- Holds 16 litres of pesticide under a spraying drone and carries its batteries and pump.
- Datum: the floor under the machine's centre; x right, y rear, z up.
- Four supports reach in from the legs, with level faces at z = 288 and M5 screws at (±124, ±110).
- Legs: 20 mm tubes at y = ±90, x = ±184 at z = 265, leaning inward by 19° going up. The body's floor is at z = 416, a cross brace's top at z = 141.
- Two packs, 206 × 91 × 61 mm, stand on edge side by side near the centre, need 10 mm to swell and slide out left. Their tray has M5 screws at (±70, ±52).
- The pump hangs at (0, 170) from M5 screws on 64 × 48 mm.
- Welded necks: filler, 83.8 mm spigot; outlet, 31.8 mm spigot, facing down.
- Load: 690 N at 3 g, 0.1 bar inside.
- Sun, 40 °C. 300 a year.

A closed vessel with deep recesses, at 300 a year, suits rotational moulding: the mould is cheap and the piece has no seam to leak. HDPE resists pesticides and can be welded to the necks. The wall is 3 mm.

The packs stand in a well, 132 mm wide at its floor, in the middle of the top. Two packs take 122 mm, which leaves the 10 mm to swell. The well is open to the left, so they slide out and rain drains.

Four niches in the sides let the supports reach under the tank. It rests on the flanges of inserts in the niches' roofs: 173 N on 122 mm² is 1.4 MPa. Hanging it from its screws would pull on the inserts instead. All twelve inserts sit in blind moulded pockets, 10 mm wide and 12 mm deep, so none can leak.

A bay under the rear takes the pump. The recesses have 2 to 5° of draft and rounded rims, for release and an even wall. The filler's seat tilts 24° to the rear, within reach.

The model, in build123d:

```python
"""Tank."""

import functools
import math
from bisect import bisect
from itertools import accumulate
from build123d import *

LEG_Y = 90
HANGER_BLOCK = (25, 34)
HANGER_T = 15
HANGER_Y = LEG_Y + (HANGER_BLOCK[0] + HANGER_T) / 2
TANK_WALL, TANK_MID, TANK_DECK, TANK_LEAN, TANK_RIM = 3, 265, 346, 21, 6.5
TANK_ROWS = [(-236, 68, 196, 334), (-204, 108, 170, 341), (-157, 146, 154, 345), (-92, 164, 149, TANK_DECK), (0, 166, 148, TANK_DECK),
             (70, 165, 149, TANK_DECK), (128, 161, 152, 341), (202, 149, 162, 310), (286, 120, 192, 283)]
NOSE_ROWS = [(-278, 56, 244, 356), (-254, 60, 220, 377), (-226, 62, 190, 382), (-190, 62, 162, 377), (-157, 60, 157, 358), (-130, 55, 166, 337)]
WELL_WIDTH, WELL_END, WELL_FLOOR, WELL_DRAFT = 132, 109, 246, 2  # the packs slide into a well in the tank's top, which is open to the left and drains there
INSERT_D = 10
INSERT_LENGTH = 13
INSERT_FLANGE = 2
NICHE_X, NICHE_WIDTH, NICHE_Z, HANGER_SCREW_X = 110, 30, 290, 124  # the hangers reach into four niches in its sides, and it rests on them by the niches' roofs
GROOVE_WIDTH, PUMP_BAY_Y, PUMP_BAY_WIDTH, PUMP_BAY_Z = 38, 112, 104, 198
FILLER_Y, FILLER_Z, FILLER_TILT, FILLER_SEAT, FILLER_HOLE = 186, 320, 24, 100, 84
SUMP_Y, SUMP_Z, SUMP_SEAT, SUMP_HOLE = 50, 145, 52, 32
PUMP_Y, PUMP_SCREWS = 170, [(x, y) for x in (-32, 32) for y in (-24, 24)]  # the pump hangs in a bay under the tank's rear
TRAY_SCREWS = [(x, y) for x in (-70, 70) for y in (-52, 52)]
UP = (Align.CENTER, Align.CENTER, Align.MIN)


def sin(a):
    return math.sin(math.radians(a))


def cos(a):
    return math.cos(math.radians(a))


def tan(a):
    return math.tan(math.radians(a))


def outline(points, plane=Plane.XY):
    """A closed sketch through (u, v) or (u, v, corner radius)."""
    with BuildSketch(plane) as sketch:
        with BuildLine():
            Polyline(*[p[:2] for p in points], close=True)
        make_face()
        for p in points:
            if len(p) > 2 and p[2]:
                fillet(sketch.vertices().sort_by_distance((*p[:2], 0))[0], p[2])
    return sketch.sketch


def bore(at, along, d, depth, point=False, mode=Mode.SUBTRACT):
    """A hole in the part being built; a blind one ends in the drill's point."""
    with Locations(Plane(at, z_dir=along)):
        Cylinder(d / 2, depth, align=UP, mode=mode)
        if point:
            with Locations((0, 0, depth)):
                Cone(d / 2, 0, d / 2 / tan(59), align=UP, mode=mode)


def eased(rows, count):
    """Rows at even steps, on curves that pass through the given ones and never overshoot them."""
    steps = [math.hypot(b[0] - a[0], max(abs(v - u) for u, v in zip(a[1:4], b[1:4]))) for a, b in zip(rows, rows[1:])]
    rates = [[(v - u) / h for u, v in zip(a, b)] for a, b, h in zip(rows, rows[1:], steps)]
    slopes = [rates[0], *([2 * p * q / (p + q) if p * q > 0 else 0 for p, q in zip(a, b)] for a, b in zip(rates, rates[1:])), rates[-1]]
    out = []
    for i in range(count):
        s, k = i * sum(steps) / (count - 1), 0
        while k < len(steps) - 1 and s > steps[k]:
            s, k = s - steps[k], k + 1
        t, h = s / steps[k], steps[k]
        out.append([(1 + 2 * t) * (1 - t) ** 2 * a + t * (1 - t) ** 2 * h * p + t * t * (3 - 2 * t) * b + t * t * (t - 1) * h * q
                    for a, b, p, q in zip(rows[k], rows[k + 1], slopes[k], slopes[k + 1])])
    return out


CORNERS = [(sx, sy) for sx in (1, -1) for sy in (-1, 1)]


def tank_section(y, half, bottom, top, fullness, leans):
    """Two superellipse arches that meet at the parting and lean in from it."""
    edges = []
    for high, power, angle in zip((top - TANK_MID, bottom - TANK_MID), fullness, leans):
        lean = min(tan(angle) * abs(high), 0.45 * half)
        turns = [180 * k / 400 for k in range(401)]
        rise = [abs(sin(t)) ** (2 / power) if 0 < k < 400 else 0 for k, t in enumerate(turns)]
        fine = [Vector((half - lean * r) * math.copysign(abs(cos(t)) ** (2 / power), cos(t)), y, TANK_MID + high * r) for t, r in zip(turns, rise)]
        run = [0, *accumulate((b - a).length for a, b in zip(fine, fine[1:]))]
        spots = [(bisect(run, s := run[-1] * k / 16) - 1, s) for k in range(1, 16)]
        points = [fine[0], *(fine[i] + (fine[i + 1] - fine[i]) * ((s - run[i]) / (run[i + 1] - run[i])) for i, s in spots), fine[-1]]
        ways = [Vector(-lean, 0, way * high).normalized() * (run[-1] / 16) for way in (1, -1)]
        edges.append(Edge.make_spline(points, ways, parameters=list(range(17)), scale=False))
    return Wire(edges)


def tank_loft(rows, wall, edge, fullness, leans):
    """A smooth body along y whose flat ends have that edge radius; with a wall, the room inside it."""
    rate = lambda k, i: (rows[min(k + 1, len(rows) - 1)][i] - rows[max(k - 1, 0)][i]) / (rows[min(k + 1, len(rows) - 1)][0] - rows[max(k - 1, 0)][0])
    rows = [(r[0], *(r[i] + way * wall * math.hypot(1, rate(k, i) * (1 if 0 < k < len(rows) - 1 else 0.65)) for i, way in ((1, -1), (2, 1), (3, -1)))) for k, r in enumerate(rows)]
    r = edge - wall
    ends = [[(y + way * (wall + r * (1 - cos(a))), half - r * (1 - sin(a)), low + r * (1 - sin(a)), high - r * (1 - sin(a))) for a in (12, 30, 50)]
            for (y, half, low, high), way in ((rows[0], 1), (rows[-1], -1))]
    return Solid.make_loft([tank_section(*row, fullness, leans) for row in eased(ends[0] + rows[1:-1] + ends[1][::-1], 30)])


def tank_recess(size, corner, edge, draft, wall, at):
    """The steel of a recess, from its floor outward; with a wall, grown by it."""
    with BuildPart() as steel:
        with BuildSketch(at.offset(-wall)):
            RectangleRounded(size[0] + 2 * wall, size[1] + 2 * wall, corner + wall)
        extrude(amount=size[2], taper=-draft)
        fillet(steel.faces().sort_by(Axis(at.origin, at.z_dir))[0].edges(), edge + wall)
    return steel.part


FILLER = Plane((0, FILLER_Y, FILLER_Z), x_dir=(1, 0, 0), z_dir=(0, sin(FILLER_TILT), cos(FILLER_TILT)))
SUMP = Plane((0, SUMP_Y, SUMP_Z), x_dir=(1, 0, 0), z_dir=(0, 0, -1))
HANGER_INSERTS = [Plane((sx * HANGER_SCREW_X, sy * HANGER_Y, NICHE_Z), z_dir=(0, 0, -1)) for sx, sy in CORNERS]
TRAY_INSERTS = [Plane((x, y, WELL_FLOOR)) for x, y in TRAY_SCREWS]
PUMP_INSERTS = [Plane((x, PUMP_Y + y, PUMP_BAY_Z), z_dir=(0, 0, -1)) for x, y in PUMP_SCREWS]
INSERTS = HANGER_INSERTS + PUMP_INSERTS + TRAY_INSERTS


def rim_of(body, steel):
    """The edges at which a recess meets the tank's skin."""
    inside = [f for f in body.faces() if f.geom_type != GeomType.BSPLINE or f.area < 5000 if steel.shell().distance_to(f.position_at(0.5, 0.5)) < 0.01]
    edges = [e for f in inside for e in f.edges()]
    return [e for e in edges if sum(e.is_same(other) for other in edges) == 1]


@functools.cache
def tank_body(wall=0.0):
    """The tank's outside; with a wall, the room for the liquid."""
    recesses = [tank_recess((320, WELL_WIDTH, 110), 8, 4, WELL_DRAFT, wall, Plane((WELL_END - 160, 0, WELL_FLOOR))),
                *[tank_recess((90, NICHE_WIDTH, 140), 10, 4, WELL_DRAFT, wall, Plane((sx * (NICHE_X + 45), sy * HANGER_Y, NICHE_Z), (1, 0, 0), (0, 0, -1))) for sx, sy in CORNERS],
                tank_recess((PUMP_BAY_WIDTH, 180, 70), 12, 4, 4, wall, Plane((0, PUMP_BAY_Y + 90, PUMP_BAY_Z), (1, 0, 0), (0, 0, -1))),
                tank_recess((GROOVE_WIDTH - 4, 300, 70), 10, 5, 5, wall, Plane((0, -142, 177), (1, 0, 0), (0, -sin(17), -cos(17))))]
    with BuildPart() as body:
        add(tank_loft(TANK_ROWS, wall, 16, (6, 2.1), (TANK_LEAN, 2)))
        add(tank_loft(NOSE_ROWS, wall, 14, (4.5, 4), (2, 3)))
        for seat, d, depth in ((FILLER, FILLER_SEAT, 16), (SUMP, SUMP_SEAT, 16)):
            r = d / 2 - wall * tan(25)
            revolve(outline([(0, -wall), (r + 3, -wall, 8 - wall), (r + 3 + depth * tan(40), -wall - depth), (0, -wall - depth)], Plane(seat.origin, seat.x_dir, -seat.y_dir)), Axis(seat.origin, seat.z_dir))
        for steel in recesses:
            add(steel, mode=Mode.SUBTRACT)
            fillet(rim_of(body.part, steel), TANK_RIM - wall)
    return body.part


def insert_pockets(wall=0.0):
    """The mould's pins for the inserts, 1 mm longer than these; with a wall, the skin that closes over them."""
    r, depth = INSERT_D / 2 + wall, INSERT_LENGTH - INSERT_FLANGE + 1 + wall
    pocket = turned([(1, 0), (1, r), (-depth, r, wall), (-depth, 0)])
    return [seat.location * pocket for seat in INSERTS]


def about_z(points):
    """The half section through (z, radius), to revolve about z."""
    return outline([(p[1], p[0], *p[2:]) for p in points], Plane.XZ)


def turned(points):
    with BuildPart() as piece:
        revolve(about_z(points), Axis.Z)
    return piece.part


with BuildPart() as tank:
    add(tank_body().cut(*insert_pockets()))
    add(tank_body(TANK_WALL).cut(*insert_pockets(TANK_WALL)), mode=Mode.SUBTRACT)
    for seat, d in ((FILLER, FILLER_HOLE), (SUMP, SUMP_HOLE)):
        bore(seat.origin + seat.z_dir, -seat.z_dir, d, TANK_WALL + 3)

result = tank.part
```
